A ball screw runs in two bearings in an aluminium drive block. I need the piece that holds their outer rings in against 340 N of thrust while the inner rings turn. It sits in a dry, closed belt housing.

Depths count outward from the bearings' end face, positions from the screw's axis.

- Outer ring: its face spans 16.6 to 22 mm diameter. Inner ring: 12.6 mm.
- Block: face 0.3 mm behind, with M3 threads 7 mm deep at ±10.5 mm across and ±8.5 mm up.
- Lock nut, turning: 16.2 mm over its corners, from 1.5 to 8 mm. Its radial set screw hole starts at 4.2 mm and must stay reachable.
- Belt plate: goes on after your part, with a 32 x 30 mm opening, corners 4.5 mm.
- Pulley flange, turning: 26 mm diameter, at 8.2 mm.

We build 1,500 modules a year, with one in each.

The outer ring must be held while a lock nut turns just inside it, so a flat plate with a round hole is enough. It is laser-cut from 4 mm S355 and blackened; 1,500 a year does not call for a stamping die.

- **Bore, 17 mm:** it covers the ring's outer 2.5 mm all round and clears the nut's corners by 0.4 mm. The 3.4 mm screw holes allow 0.2 mm of shift, so the nut still runs free.
- **Thickness, 4 mm:** the nut's set screw hole stays clear by 0.2 mm. M3 cap heads, 3 mm high, end 1.2 mm short of the pulley.
- **Strength:** half the thrust bends the two 6 mm webs beside the bore: 170 x (10.5 - 6.2) / 32 = 23 N/mm². The reserve is for screw tension, at most about 1,200 N a screw, since the plate bridges the 0.3 mm gap to the block and so clamps the ring.
- **Outline, 31 x 29 mm:** this leaves 0.5 mm all round in the belt plate's opening.

The part in OpenSCAD (millimetres):

```openscad
// Bearing retainer.

$fn = 96;

retainer_w = 31;
retainer_h = 29;
retainer_r = 4;
retainer_t = 4;
retainer_bore = 17;
retainer_holes = [21, 17];
clear_m3 = 3.4;
eps = 0.01;

// A rounded rectangle about the origin.
module oblong(w, h, r) {
    offset(r) square([w - 2 * r, h - 2 * r], center = true);
}

module hole(d) {
    translate([0, 0, -eps]) cylinder(h = retainer_t + 2 * eps, d = d);
}

difference() {
    linear_extrude(retainer_t) oblong(retainer_w, retainer_h, retainer_r);
    hole(retainer_bore);
    for (x = [-1, 1] * retainer_holes[0] / 2, y = [-1, 1] * retainer_holes[1] / 2)
        translate([x, y, 0]) hole(clear_m3);
}
```
